A steering rack slides over a metal support that holds it against its pinion. This part is the bearing surface between them.
- The rack's back is round, 24 mm across, hardened and ground. It slides 148 mm.
- The support is a 34 mm cylinder, square to the rack. Its 26 mm round saddle begins 6 mm from the rack's axis.
- A 5 mm hole runs from the middle of the saddle to a spring pocket, whose floor is 16.5 mm from the rack's axis. The spring needs that pocket clear.
- The support slides in a bore, which the part must not touch.
- The teeth press the rack on it with up to 2.1 kN.
- Grease, -30 to 100 °C.
- The part must not creep along with the rack.
- Yearly number: 100,000.

Acetal slides well on ground steel and moulds accurately, so the liner is a 1 mm acetal shell that fills the space between rack and saddle.

It wraps about 120° of the rack and is trimmed to a 33 mm circle, so it stays about 0.5 mm inside the support's edge and clear of the bore. Its projected area is some 640 mm², and 2.1 kN bears on it at 3.3 MPa.

The rack presses the shell into the saddle, so it needs no glue or clip there. What could move it is friction along the rack. A 4.8 mm peg in the support's 5 mm hole stops that. The peg ends 1 mm short of the spring pocket.

A 2 mm hole from the rack's side leaves the peg a 1.4 mm wall, near the shell's thickness, so it doesn't sink as it cools. The liner is gated through the peg, away from the sliding face.

The part in FreeCAD (millimetres):

```python
"""Yoke liner. The rack presses it into the saddle, and its peg keeps it from sliding."""

import FreeCAD as App
import Part
from FreeCAD import Vector

RACK_D = 24
YOKE_BORE = 34
LINER_T = 1
YOKE_D = YOKE_BORE - 0.04
YOKE_Z = (6, 30)
SADDLE_D, LINER_PEG = RACK_D + 2 * LINER_T, 5
SPRING_Z = (16.5, 33.5)


def rod(d, start, end):
    return Part.makeCylinder(d / 2, end - start, Vector(0, 0, start))


sleeve = rod(SADDLE_D, -20, 20).cut(rod(RACK_D, -20, 20))
sleeve = sleeve.rotated(Vector(0, 0, 0), Vector(0, 1, 0), 90)

# Turned so that its seam stays clear of the liner's end faces
yoke = rod(YOKE_D - 1, YOKE_Z[0], 20).rotated(Vector(0, 0, 0), Vector(0, 0, 1), 90)

liner = (
    sleeve.common(yoke)
    .fuse(rod(LINER_PEG - 0.2, RACK_D / 2 + 0.5, SPRING_Z[0] - 1))
    .cut(rod(LINER_PEG - 3, 0, SPRING_Z[0] - 2))
)

result = liner
Part.show(result)
```
